- Carries the eye lens on top of a microscope eyepiece, and is what the user lifts the eyepiece by.
- Datum: the top end of the eyepiece's barrel, 23.2 mm outside, with a 21.5 × 0.5 mm thread 4.5 mm deep.
- The cap's underside also rests on the microscope's tube, 26 mm outside and 23.3 mm inside, level with the datum.
- Lens: 10.5 mm across, 1.2 mm thick at the edge, flat side up, 1.6 mm above the datum. Two focal lengths are used, both with this edge.
- The lens is fitted from below, with room for cement, and must be square and central to the thread.
- An eye comes close to it: no sharp edges, no glare.
- Two eyepieces per microscope: 3,000 a year.

Since both lenses have the same edge, one cap serves both eyepieces.

It is a 28 mm disc, 2.4 mm thick, which overhangs the 26 mm tube by 1 mm for the fingers. Its outer edges are rounded by 1 mm above and 0.6 mm below, and the flat underside still covers the tube's rim. The window's upper edge, the one nearest the eye, would be a square corner if it were left as cut, which the brief rules out. It is rounded by 0.3 mm; 0.5 mm of the ledge's thickness stays straight below it.

The lens goes up a 10.6 mm bore and lands on a ledge 0.8 mm thick with a 9.2 mm window. The ledge holds 0.65 mm of the lens's edge, and the play leaves room for cement. The 3.5 mm male thread ends short of the socket's bottom, so the cap seats on the barrel.

Thread and lens seat are turned from brass bar in one chucking, which keeps the lens central. Dark enamel stops glare.

The model, in CadQuery:

```python
"""Eye cap."""

import cadquery as cq

PLAY = 0.05
CAP_THREAD = (21.5, 0.5)
CAP_D = 28
CAP_T = 2.4
EYE_WINDOW = 9.2
WINDOW_ROUND = 0.3  # on the edge nearest the eye
CAP_SPIGOT_L = 3.5
LEDGE = 0.8
EYE_LENS = (10.5, 1.2, 25)


def relief(thread):
    """Width and depth of the groove in which a male thread ends."""
    return max(0.9, round(1.3 * thread[1], 1)), round(0.65 * thread[1], 2)


def spigot(thread, length):
    """Male thread hanging down from z = 0: relief, thread, lead chamfer."""
    r, (width, depth) = thread[0] / 2, relief(thread)
    return (
        cq.Workplane("XZ")
        .polyline([
            (0, 0),
            (r - depth, 0),
            (r - depth, -width),
            (r, -width),
            (r, -length + depth),
            (r - depth, -length),
            (0, -length),
        ])
        .close()
        .revolve(360, (0, 0), (0, 1))
    )


def lens_cap(d, thickness, window, lens, ledge, lower_round):
    return (
        cq.Workplane("XY")
        .circle(d / 2)
        .extrude(thickness)
        .faces(">Z").edges().fillet(1)
        .faces("<Z").edges().fillet(lower_round)
        .union(spigot(CAP_THREAD, CAP_SPIGOT_L))
        .faces("<Z").workplane(origin=(0, 0, 0))
        .cboreHole(window, lens[0] + 2 * PLAY, CAP_SPIGOT_L + thickness - ledge)
        .faces(">Z").edges(cq.selectors.RadiusNthSelector(0)).fillet(WINDOW_ROUND)
    )


result = lens_cap(CAP_D, CAP_T, EYE_WINDOW, EYE_LENS, LEDGE, 0.6)
```
